Three cables hang in a loop beside a robot's lift and follow its moving slide over 250 mm of travel. This part anchors the loop's moving end, so that the bending stays in the loop.

- Mounts on a flat face of the slide, at one M4 thread.
- The cables run vertically in a line 14 mm to the side of the thread. Their centres are 12, 21 and 29 mm off the face; their diameters are 7, 6.5 and 4 mm.
- A wall of the slide stands 26 mm to the side of the thread.
- A fixed cover passes in front: stay within 35 mm of the face. An M4 stud reaches in through the cover and passes straight over the thread, its tip 28 mm off the face.
- Hold against about 10 N of pull, at up to 300 mm/s.
- Finished cables must go in without taking their plugs off.
- One a year.

Cables with plugs cannot be threaded through closed holes, so each gets a round seat with an open side. The mouth is 0.8 of the cable's diameter, 5.6 mm for the thickest, and the cable snaps past it.

The three seats sit one above another in a post 12 mm square and 33 mm high, which leaves 2 mm to the room limit. At least 2.2 mm of material remains between seats. A foot 5 mm thick reaches back to the M4 screw.

PA12 powder printing suits this single piece: the nylon flexes at the mouths, and the undercut seats need no tool. The mouths face the slide's wall, only 6 mm away, so the cables are snapped in before the clip is screwed down. In return, the wall keeps the two thicker ones from jumping out later.

Lengthwise the seats alone would not hold the 10 N: they have the cables' own diameters, so they guide the cables but do not grip them. Before the clip is screwed down, each cable therefore gets a cable tie, 2.5 mm wide and about 1 mm thick, drawn tight just above the post with its head away from the wall. The loop hangs below, so its pull draws the ties down onto the post. Drawn to 30 N, a tie presses on its cable with 2π × 30 = 188 N all round; at a friction of 0.2 it slips only at about 38 N, so each tie holds the 10 N.

The model, in build123d:

```python
"""Slide clip."""

from functools import cache
from build123d import *

CLEAR = {3: 3.4, 4: 4.5, 5: 5.5, 6: 6.6, 8: 8.4, 10: 10.5}  # ISO 273
CHANNEL_T = 10
LOOP_X = 56
LOOP_CABLES = [(-22, 7), (-31, 6.5), (-39, 4)]
CLIP_W, CLIP_T, CLIP_FOOT, CLIP_SCREW_X = 12, 12, 5, 42
DOWN = (Align.CENTER, Align.CENTER, Align.MAX)
X, Y, Z = Vector(1, 0, 0), Vector(0, 1, 0), Vector(0, 0, 1)


def frame(origin, x=X, z=Z):
    return Location(Plane(Vector(origin), x, z))


def spots(points, out=Z):
    """Places on a face whose normal is out."""
    return [frame(p, Y if abs(out.X) > 0.9 else X, out) for p in points]


def outline(corners):
    """A sketch through corners (x, y) or (x, y, radius)."""
    with BuildSketch() as shape:
        Polygon(*[c[:2] for c in corners], align=None)
        for c in corners:
            if len(c) > 2:
                fillet(shape.vertices().sort_by_distance((*c[:2], 0))[0], c[2])
    return shape.sketch


def drill(places, d, depth):
    """Through or flat-bottomed holes; a tapped through hole is drawn at the thread's size."""
    with Locations(*places):
        Cylinder(d / 2, depth, align=DOWN, mode=Mode.SUBTRACT)


def cable_clip(face):
    """Stands on the face at that y of the robot, in which LOOP_CABLES is given too; the cables of the lift's loop snap into it. x runs outward from the slide's middle, with the M4 thread at x = 42, and y away from the face."""
    heights = [(abs(y - face), d) for y, d in LOOP_CABLES]
    with BuildPart() as clip:
        with BuildSketch():
            edge, top = LOOP_X - CLIP_W / 2, max(h + d / 2 for h, d in heights) + 2
            add(outline([(CLIP_SCREW_X - 6, 0), (edge + CLIP_W, 0), (edge + CLIP_W, top, 2), (edge, top, 2), (edge, CLIP_FOOT, 2), (CLIP_SCREW_X - 6, CLIP_FOOT, 2)]))
            for h, d in heights:  # the seats only guide; a cable tie round each cable, just above the post, takes the loop's pull
                with Locations((LOOP_X, h)):
                    Circle(d / 2, mode=Mode.SUBTRACT)
                    Rectangle(CLIP_W, 0.8 * d, align=(Align.MIN, Align.CENTER), mode=Mode.SUBTRACT)
        extrude(amount=CLIP_T / 2, both=True)
        drill(spots([(CLIP_SCREW_X, CLIP_FOOT, 0)], Y), CLEAR[4], CLIP_FOOT)
    return clip.part


@cache
def make_slide_clip():
    return cable_clip(-CHANNEL_T)


result = make_slide_clip()
```
